- Job: carries a welding robot's first joint on its stand, and lets the supply cable in.
- Datum: centre of the underside.
- Below: a 2 mm insulating plate, which keeps the welding current in the stand out of the robot's earth; four M8 bolts on Ø132 at 0°, 90°, 180° and 270°, driven from above and held in insulating bushes in the stand; two Ø8 ceramic pins on the same circle at 45° and 225°, standing up to 8 mm into the foot.
- Above, at 81 mm: a joint of Ø116 with a Ø32 pilot 2.5 high, a Ø4 dowel at radius 31 and 180°, and sixteen M4 screws that cross the face on Ø90, leaning out 40° in eight parallel pairs.
- A Ø10 cable enters at −45°, 10 mm up. Its clamp needs a face 14 mm up, with two M4 threads 19 apart at radius 54. Two earth lugs sit beside it, and an M4 earth screw outside.
- Loads: 157 N m twist, 410 N m tipping.
- Spatter and dust. 600 a year.

The foot is a hollow bell with an open underside, so A356 is gravity die cast with 2° of draft (less in the bolt pockets), then machined at both ends and painted. The wall is 5.5 mm at the rim.

The top deck is 12 mm thick, because the leaning M4 holes reach about 8 mm down. A Ø26 cored hole lets the wires through.

The bolts stand outside the Ø116 neck. Each sits in a V-shaped pocket open to the outside, so a straight key reaches it, on 22 mm of solid metal. Upward the pockets open by only 0.8 mm in 58 mm, which is 0.8° of draft and too little to draw the die that way. Each needs a slide in the die that is drawn outward, where the V opens by 42° a side. Tipping adds 4 × 410 / (4 × 0.132 m) = 3.1 kN to a bolt, well under an M8's preload of about 16 kN.

The rim is Ø149, which leaves 4 mm of metal outside the Ø9 bolt holes. One pin enters a reamed hole. The other enters a 9 × 8 slot that points at the first, so an error in their distance does not jam the foot. A pad inside carries the clamp and both lugs.

CAD program (CadQuery, mm):

```python
"""Foot."""

import math
import cadquery as cq

SHOULDER_H = 152
LEAD_IN = 0.5
PILOT_DEPTH = 3
REAM_STOCK = 0.2
REAM_RUN_OUT = 0.6
PITCH = {4: 0.7}
CLEAR = {8: 9}
COUNTERBORE = {8: 14}
ZERO_MARK = (2, 4)
PORT_SLANT = 40
PORT_DIVISIONS = 8


class JointSize:
    """One size of joint. Its frame: z along the axis toward the cap, x toward the side port, zero where they cross."""

    def __init__(self, d, seam, pilot_d, port_pcd, port_n, port_m, port_l, port_grip, dowel):
        self.d, self.r, self.seam, self.pilot_d = d, d / 2, seam, pilot_d
        self.port_pcd, self.port_n, self.port_m = port_pcd, port_n, port_m
        self.port_l, self.port_grip, self.dowel = port_l, port_grip, dowel


LARGE = JointSize(
    d=116, seam=71, pilot_d=32,
    port_pcd=90, port_n=16, port_m=4, port_l=14, port_grip=7, dowel=(4, 8, 31))
FOOT_D, FOOT_RIM, FOOT_NECK, FOOT_WALL, FOOT_DRAFT = 149, 21, 70, 5.5, 2
FOOT_H, FOOT_PCD, FOOT_SEAT, FOOT_NOTCH_R = SHOULDER_H - LARGE.seam, 132, 22, 8
FOOT_DECK, CORED_HOLE, NOTCH_DEPTH = 12, 26, 13
FOOT_SLOT, FOOT_DOWEL_DEPTH = (9, 8), 9  # the foot's second dowel enters a slot
CABLE_Z = 10
CABLE_NOTCH = 13
CABLE_ANGLE = -45
EARTH_ANGLE = -27
CLAMP_R = 54
CLAMP_PAD_Z = 14
CLAMP_PITCH = 19
EARTH_SPOTS = [(53, side * 22) for side in (-1, 1)]


def polar(r, angle):
    return r * math.cos(math.radians(angle)), r * math.sin(math.radians(angle))


def bolt_circle(pcd, angles):
    """Spots on a circle, at the given angles."""
    return [polar(pcd / 2, a) for a in angles]


def above(z):
    return cq.Plane(origin=(0, 0, z), xDir=(1, 0, 0), normal=(0, 0, 1))


def below(z):
    """A face that looks down; its y runs against the piece's."""
    return cq.Plane(origin=(0, 0, z), xDir=(1, 0, 0), normal=(0, 0, -1))


def radial(r, angle, z):
    return cq.Plane(origin=(*polar(r, angle), z), xDir=(0, 0, 1), normal=(*polar(1, angle), 0))


def chamfered(corners):
    """The points of a closed outline; a third number at a corner is its chamfer."""
    points = []
    for k, corner in enumerate(corners):
        if len(corner) == 2:
            points.append(tuple(corner))
            continue
        for other in (corners[k - 1], corners[(k + 1) % len(corners)]):
            share = corner[2] / math.dist(corner[:2], other[:2])
            points.append(tuple(a + (b - a) * share for a, b in zip(corner[:2], other[:2])))
    return points


def turned(corners):
    """Half a section (r, z) in the XZ plane, revolved about z."""
    return cq.Workplane("XZ").polyline(chamfered(corners)).close().revolve(360, (0, 0, 0), (0, 1, 0))


def drill(body, face, spots, d, depth, kind="through"):
    """Cuts like holes that start from one face. kind: through, flat, reamed, tapped or tapped through."""
    holes = cq.Workplane(face).pushPoints(spots)
    tool = holes.circle(d / 2).extrude(-depth)
    if kind == "tapped":  # the core hole runs two pitches past the thread
        core = cq.Workplane(face).pushPoints(spots).circle((d - PITCH[d]) / 2).extrude(-depth - 2 * PITCH[d])
        tool = tool.union(core)
    if kind == "reamed":
        core = cq.Workplane(face).pushPoints(spots).circle((d - REAM_STOCK) / 2).extrude(-depth - REAM_RUN_OUT)
        tool = tool.union(core)
    return body.cut(tool)


def port_axes(j, z):
    """The port screws' axes, each from where it crosses the face that they clamp. In a large joint they stand in parallel pairs."""
    count = j.port_n // PORT_DIVISIONS
    spots = bolt_circle(j.port_pcd, [(k - (count - 1) / 2) * 360 / j.port_n for k in range(count)])
    return [cq.Location((0, 0, z), (0, 0, 1), (k + 0.5) * 360 / PORT_DIVISIONS) * cq.Location((x, y, 0), (0, 1, 0), PORT_SLANT)
            for k in range(PORT_DIVISIONS) for x, y in spots]


def pilot_bore(j):
    r = j.pilot_d / 2
    return turned([(0, 0), (r + LEAD_IN, 0), (r, -LEAD_IN), (r, -PILOT_DEPTH), (0, -PILOT_DEPTH)])


CLAMP_PAD = cq.Plane(origin=(0, 0, CLAMP_PAD_Z), xDir=(*polar(1, CABLE_ANGLE), 0), normal=(0, 0, -1))
FOOT_BOLTS = bolt_circle(FOOT_PCD, (0, 90, 180, 270))
FOOT_PINS = bolt_circle(FOOT_PCD, (45, 225))


def foot_notch(z, grow):
    """A rounded V about a foot bolt, open to the outside."""
    r, flare = FOOT_NOTCH_R + grow, math.radians(42)
    middle, end = FOOT_PCD / 2, FOOT_D / 2 + 10
    apex = middle - r / math.sin(flare)
    wide = (end - apex) * math.tan(flare)
    x, y = middle - r * math.sin(flare), r * math.cos(flare)
    return (cq.Workplane(above(z)).moveTo(end, -wide).lineTo(x, -y)
            .threePointArc((middle - r, 0), (x, y)).lineTo(end, wide).close().val())


def cut_round(body, tool):
    """Cuts a tool at each of the four foot bolts."""
    for angle in (0, 90, 180, 270):
        body = body.cut(cq.Workplane(obj=tool.rotate(cq.Vector(0, 0, 0), cq.Vector(0, 0, 1), angle)))
    return body


def foot_casting():
    lean, r, roof = math.tan(math.radians(FOOT_DRAFT)), FOOT_D / 2, FOOT_H - FOOT_DECK
    room = turned([(0, 0), (r - FOOT_WALL, 0), (r - FOOT_WALL - FOOT_RIM * lean, FOOT_RIM), (LARGE.r - 9, roof, 3),
                   (CORED_HOLE / 2 + 0.6, roof, 1), (CORED_HOLE / 2, FOOT_H), (0, FOOT_H)])
    # metal round the bolt pockets
    room = cut_round(room, cq.Solid.makeLoft([foot_notch(-5, 4), foot_notch(roof, 4 + (roof + 5) * lean)]))
    # dowel bosses
    room = room.cut(cq.Workplane(above(-5)).polarArray(FOOT_PCD / 2 + 4, 45, 360, 2)
                    .slot2D(8 + 15, 15).extrude(roof, taper=-FOOT_DRAFT))
    # pad for the cable clamp and the lugs of earth and screen
    pad = cq.Plane(origin=(*polar(CLAMP_R + 9, CABLE_ANGLE), CLAMP_PAD_Z), xDir=(*polar(1, CABLE_ANGLE), 0), normal=(0, 0, 1))
    room = room.cut(cq.Workplane(pad).placeSketch(cq.Sketch().rect(30, 56).vertices().fillet(5))
                    .extrude(FOOT_H, taper=-FOOT_DRAFT))

    part = turned([(0, 0), (r, 0), (r - FOOT_RIM * lean, FOOT_RIM), (LARGE.r + (FOOT_H - FOOT_NECK) * lean, FOOT_NECK),
                   (LARGE.r, FOOT_H), (0, FOOT_H)])
    part = part.edges(cq.selectors.BoxSelector((-r, -r, FOOT_NECK - 1), (r, r, FOOT_NECK + 1))).fillet(15)
    part = cut_round(part, cq.Solid.makeLoft([foot_notch(FOOT_SEAT + 1, -0.8), foot_notch(FOOT_H, 0)]))
    return part.cut(room)


part = foot_casting()
part = part.cut(pilot_bore(LARGE).translate((0, 0, FOOT_H)))

# cable notch
part = part.cut(cq.Workplane(radial(FOOT_D / 2 - NOTCH_DEPTH, CABLE_ANGLE, 0))
                .slot2D(2 * CABLE_Z + CABLE_NOTCH, CABLE_NOTCH).extrude(2 * NOTCH_DEPTH))

# bolt seats and bolts
part = drill(part, above(FOOT_SEAT + 1), FOOT_BOLTS, COUNTERBORE[8], 1, "flat")
part = drill(part, below(0), FOOT_BOLTS, CLEAR[8], FOOT_SEAT + 1)

# dowels
part = drill(part, below(0), [(x, -y) for x, y in FOOT_PINS[:1]], 8, FOOT_DOWEL_DEPTH, "reamed")
part = part.cut(cq.Workplane("XY").center(*FOOT_PINS[1]).slot2D(*FOOT_SLOT, 45).extrude(FOOT_DOWEL_DEPTH))

# clamp screws
part = drill(part, CLAMP_PAD, [(CLAMP_R, CLAMP_PITCH / 2), (CLAMP_R, -CLAMP_PITCH / 2), *EARTH_SPOTS], 4, 9, "tapped")

# zero mark: a half-round nick in the rim, by which the joint is set to zero
part = drill(part, above(FOOT_H), [(LARGE.r, 0)], *ZERO_MARK, "flat")

# earth screw
part = drill(part, radial(FOOT_D / 2, EARTH_ANGLE, CABLE_Z), [(0, 0)], 4, 8, "tapped through")

# port dowel
pin, length, dowel_r = LARGE.dowel
part = drill(part, above(FOOT_H), [(-dowel_r, 0)], pin, length / 2, "reamed")

# port threads
start = LARGE.port_m / 2
end = LARGE.port_grip - LARGE.port_l - 1.6 * PITCH[LARGE.port_m]
for axis in port_axes(LARGE, FOOT_H):
    part = drill(part, cq.Plane(axis * cq.Location((0, 0, start))), [(0, 0)], LARGE.port_m, start - end, "tapped")

result = part
```
